Four parallel rails make the open stern frame of an underwater vehicle, two above and two below. They stand out from an end plate and carry sensor decks, a thruster and a fairing. Four are needed a year, and one design should serve all four places.

- From the plate's outer face, the datum, to the crosspiece at the far end is 466 mm. An M5 screw enters each end on the rail's axis.
- The lower deck lies on the lower pair and is fixed at 239 and 389 mm. The upper deck hangs under the upper pair, fixed at 134 and 389 mm. Both decks have M4 threads; the screws come vertically through the rail and are 20 mm long under the head.
- In air the frame carries about 12 kg, or 30 N a rail, taken at the far end.
- Always in fresh or salt water. Hands hold the rails, so no sharp edges.

Flat 6061-T6 bar, 10 x 16 mm, stands on edge so that its depth resists the weight. It is bought with rounded edges, which suits hands and saves an operation. Sawing to 466 mm and drilling in a jig shape it. Left bare it would pit in salt water, most of all round its stainless screws, so it is anodised after drilling and tapping, 25 micrometres thick and sealed. The M5 threads are plugged meanwhile, as the film would tighten them; thread locker on the screws then keeps the water out.

Each end has an M5 thread 16 mm deep. Three 4.5 mm holes run through the 16 mm depth at 134, 239 and 389 mm. Each rail uses only two of them, but with all three the same piece fits above and below. The 20 mm screws then reach 4 mm into the deck. The third hole stays open where a hand can close on it, and square mouths would be sharp there. So all three holes are countersunk 0.4 mm at both mouths, to 5.3 mm across.

Between them a row of 25 cross holes, 7 mm wide at a 15 mm pitch, takes about 26 g out of a 200 g rail. Their mouths are countersunk 0.4 mm. They lie at mid-depth, where bending is least, and leave a section modulus of 391 mm³. The weakest section is the countersunk screw hole at 134 mm, with 232 mm³. Even as a plain cantilever the rail sees 30 x 332 / 232 = 43 MPa there, far below yield.

The part in FreeCAD (millimetres):

```python
"""Stern rail, anodised after drilling and tapping.

It stands on the plate's outer face at z = 0, with its 16 mm depth along y. The stations in the constants are counted
from the middle of the vehicle's hulls, 376 mm before that face; FRAME_START takes this off.
"""

import FreeCAD as App
import Part
from FreeCAD import Vector

PIPE_L = 720
CAP_FLANGE = 10
HULL_END = PIPE_L / 2 + CAP_FLANGE
EDGE_BREAK = 0.4
PLATE_T = 6
FRAME_START = HULL_END + PLATE_T
STERN_DUCT_Y = 848
POST_T = 12
RAIL_W, RAIL_H, RAIL_L = 10, 16, STERN_DUCT_Y - POST_T / 2 - FRAME_START
RAIL_HOLES_Y, RAIL_HOLE_D = range(405, 811, 15), 7
RAIL_CORNER = 0.5  # the flat bar is drawn with rounded edges
LOWER_DECK_SCREWS, UPPER_DECK_SCREWS = (615, 765), (510, 765)
PITCH = {3: 0.5, 4: 0.7, 5: 0.8, 6: 1, 8: 1.25}
CLEARANCE = {3: 3.4, 4: 4.5, 5: 5.5, 6: 6.6, 8: 9}
DRILL_POINT = 0.3  # height of a 118 degree point, in diameters
X, Y, Z = Vector(1, 0, 0), Vector(0, 1, 0), Vector(0, 0, 1)


def through(point, along, d, depth):
    """A through hole with both edges broken."""
    sink = d / 2 + EDGE_BREAK
    return [
        Part.makeCylinder(d / 2, depth, point, along),
        Part.makeCone(sink, 0, sink, point, along),
        Part.makeCone(sink, 0, sink, point + along * depth, -along),
    ]


def tapped(point, along, m, depth):
    """A blind hole, tapped at m and drilled on past the thread."""
    core = m - PITCH[m]
    core_depth = depth + 3 * PITCH[m]
    return [
        Part.makeCylinder(m / 2, depth, point, along),
        Part.makeCylinder(core / 2, core_depth, point, along),
        Part.makeCone(core / 2, 0, DRILL_POINT * core, point + along * core_depth, along),
    ]


RAIL_SCREWS_Y = sorted({*LOWER_DECK_SCREWS, *UPPER_DECK_SCREWS})

holes = tapped(Vector(0, 0, 0), Z, 5, 16) + tapped(Vector(0, 0, RAIL_L), -Z, 5, 16)
for y in RAIL_HOLES_Y:
    if y not in RAIL_SCREWS_Y:
        holes += through(Vector(RAIL_W / 2, 0, y - FRAME_START), -X, RAIL_HOLE_D, RAIL_W)
for y in RAIL_SCREWS_Y:
    holes += through(Vector(0, RAIL_H / 2, y - FRAME_START), -Y, CLEARANCE[4], RAIL_H)

rail = Part.makeBox(RAIL_W, RAIL_H, RAIL_L, Vector(-RAIL_W / 2, -RAIL_H / 2, 0))
rail = rail.makeFillet(RAIL_CORNER, [e for e in rail.Edges if e.Length > RAIL_H + 1])
rail = rail.cut(holes).removeSplitter()

result = rail
Part.show(result)
```
